Design the wheel that takes the drive from a servo motor's pinion: 10 teeth of module 0.3, shifted outward by 0.4 module and thinned by 0.015 mm, on centres of 9 mm that may be 0.07 mm out. It has to turn at a fifth of the motor's 23,600 rpm and pass 0.037 N m at stall to a hardened steel pinion on its own axis, whose 12 teeth of module 0.3, shifted and thinned like the motor pinion's, are turned down to a stub 3.7 mm across and 1.1 mm long. The stub's free end runs on the deck and must stand proud of the wheel, another wheel passes 1.55 mm above the deck's thrust face, and production is 50,000 a year.

Five times ten teeth gives 50 at module 0.3. The wheel's teeth are shifted inward by the same 0.4 module, which keeps the 9 mm centres. They are thinned by 0.036 mm, so the mesh has 0.05 mm of backlash and still turns freely if the centres come out 0.07 mm close.

The tooth force is 0.037 / 0.0075 = 5 N. A 1 mm brass disc carries that, and it leaves the stub 0.1 mm proud to run on the deck. Being flat, it can be blanked from strip, which at 50,000 a year is cheaper than turning. The hole is then broached and the teeth are hobbed.

The hole copies the stub's teeth, with its outer diameter 0.03 mm smaller. The teeth carry the torque and the press fit holds the wheel in place.

The model, in FreeCAD:

```python
"""First wheel. With a toothed hole for its pinion's stub; z = 0 is its underside, 0.1 mm above the deck's thrust face"""

from math import acos, cos, pi, radians, sin, tan

import FreeCAD as App
import Part
from FreeCAD import Vector

PRESSURE_ANGLE = 20


class Teeth:
    def __init__(self, module, count, shift, thinning=0.05):
        self.module = module
        self.count = count
        self.shift = shift
        self.thinning = thinning  # in modules

    @property
    def pitch_d(self):
        return self.module * self.count

    @property
    def tip_d(self):
        return self.pitch_d + 2 * self.module * (1 + self.shift)

    @property
    def root_d(self):
        return self.tip_d - 4.5 * self.module

    @property
    def backlash(self):
        return self.thinning * self.module


SHIFT = 0.4
WHEEL_1 = Teeth(0.3, 50, -SHIFT, 0.12)
PINION_1 = Teeth(0.3, 12, SHIFT)
WHEEL_1_T = 1
STUB_1_D = 3.7
STUB_PRESS = 0.03


def tooth_half_angle(teeth, radius):
    """Half the angle, in radians, that an involute tooth spans at a radius."""
    pressure = radians(PRESSURE_ANGLE)
    here = acos(min(teeth.pitch_d / 2 * cos(pressure) / radius, 1))
    thickness = teeth.module * (pi / 2 + 2 * teeth.shift * tan(pressure)) - teeth.backlash
    return thickness / teeth.pitch_d + tan(pressure) - pressure - tan(here) + here


def polar(radius, angle):
    return Vector(radius * cos(angle), radius * sin(angle), 0)


def gear_outline(teeth, tip_d=None):
    """Involute teeth, the first on +x; tip_d where they are turned down."""
    root, tip = teeth.root_d / 2, (tip_d or teeth.tip_d) / 2
    foot = max(root, teeth.pitch_d / 2 * cos(radians(PRESSURE_ANGLE)))
    radii = [foot + (tip - foot) * k / 3 for k in range(4)]
    step = 2 * pi / teeth.count

    def flank(middle, side):
        return [polar(r, middle + side * tooth_half_angle(teeth, r))
                for r in [root] * (foot > root) + radii]

    def involute(points):
        curve = Part.BSplineCurve()
        curve.interpolate(points[-4:])
        return curve.toShape()

    edges = []
    for k in range(teeth.count):
        rising, falling, following = flank(k * step, -1), flank(k * step, 1), flank((k + 1) * step, -1)
        if foot > root:
            edges.append(Part.makeLine(rising[0], rising[1]))
        edges.append(involute(rising))
        edges.append(Part.Arc(rising[-1], polar(tip, k * step), falling[-1]).toShape())
        edges.append(involute(falling))
        if foot > root:
            edges.append(Part.makeLine(falling[1], falling[0]))
        edges.append(Part.Arc(falling[0], polar(root, (k + 0.5) * step), following[0]).toShape())
    return Part.Face(Part.Wire(edges))


wheel = gear_outline(WHEEL_1).extrude(Vector(0, 0, WHEEL_1_T))
hole = gear_outline(PINION_1, STUB_1_D - STUB_PRESS).extrude(Vector(0, 0, WHEEL_1_T))

result = wheel.cut(hole)
Part.show(result)
```
